- Serves as the nut of a jack screw that slides an electric motor to tension its belts.
- Datum: underside of the motor's foot, midway between two 9 mm holes that stand 28 mm apart, square to the motor's travel. The foot is 18 mm thick there.
- The M10 jack screw runs along the travel, 9 mm below the foot, and pushes on a lug of the base. At the inner end of the travel, that lug stands 11 mm from the line of the holes.
- Room below the foot: 23 mm down to the base. Along the line of the holes, raised pads begin 25 mm to one side and 69 mm to the other. Towards the farther pad, from 7 to 37 mm, the rubber grommet of the motor's cable stands 3 mm above the base, which leaves 20 mm. The block passes over it.
- The block moves with the motor.
- Thrust: 2.5 kN, at 5 N·m on the screw.
- Indoors, some oil and damp; adjusted about twice a year.
- One a pump, 400 a year.

All this part needs is three threads in a piece of steel that fits under the foot. So it is sawn from 18 mm square bright C45 bar, 44 mm long, drilled and tapped in a jig, and zinc plated.

The 18 mm section puts the jack thread in the middle of the bar, 9 mm below the foot, and leaves 5 mm to the base, 2 mm to the grommet and 2 mm to the lug. At 44 mm long the block ends 3 mm from the nearer pad.

The M10 thread runs through the full 18 mm. Two M8 threads cross it at 28 mm pitch, for bolts through the foot. Between each of them and the M10 hole there are 14 - 5 - 4 = 5 mm of steel.

The thrust acts 9 mm below the foot and tries to tip the block about its edge, 9 mm from the bolts. That adds 2.5/2 = 1.25 kN to each M8 bolt, which is modest.

The model, in build123d:

```python
"""Jack block."""

from build123d import *

JACK_BAR = 18
JACK_BLOCK_L = 44
JACK_BOLT_PITCH = 28
RIGHT = (1, 0, 0)
LEFT = (-1, 0, 0)
CUT = Mode.SUBTRACT
HANGING = (Align.CENTER, Align.CENTER, Align.MAX)


def facing(point, way):
    """A place whose z points that way."""
    return Plane(point, x_dir=(0, way[0], 0) if way[0] else RIGHT, z_dir=way).location


def on_face(place, points, z=0):
    return [place * Pos(x, y, z) for x, y in points]


HERE = Location()
JACK_BOLTS = [(0, i * JACK_BOLT_PITCH / 2) for i in (-1, 1)]
JACK_THREAD = facing((-JACK_BAR / 2, 0, -JACK_BAR / 2), LEFT)


def outline(points, plane=Plane.XY, radius=0):
    """A closed outline on a plane. A third number on a point rounds that corner, and radius rounds them all."""
    with BuildSketch(plane) as sketch:
        with BuildLine():
            Polyline(*(point[:2] for point in points), close=True)
        make_face()
        if radius:
            fillet(sketch.vertices(), radius)
        for x, y, r in (point for point in points if len(point) == 3):
            fillet(sketch.vertices().sort_by_distance((x, y, 0))[0], r)
    return sketch.sketch


def sink(places, profile):
    """Cuts a round hole of that half section at each place."""
    with BuildPart() as tool:
        revolve(outline([(0, profile[0][1]), *profile], Plane.XZ), Axis.Z)
    with Locations(*places):
        add(tool.part, mode=CUT)


def drill(places, d, depth, flat=False):
    sink(places, [(d / 2, 0), (d / 2, -depth), (0, -depth - (0 if flat else 0.3 * d))])


with BuildPart() as block:
    Box(JACK_BAR, JACK_BLOCK_L, JACK_BAR, align=HANGING)
    drill([JACK_THREAD], 10, JACK_BAR)  # tapped M10
    drill(on_face(HERE, JACK_BOLTS), 8, JACK_BAR)  # tapped M8

result = block.part
```
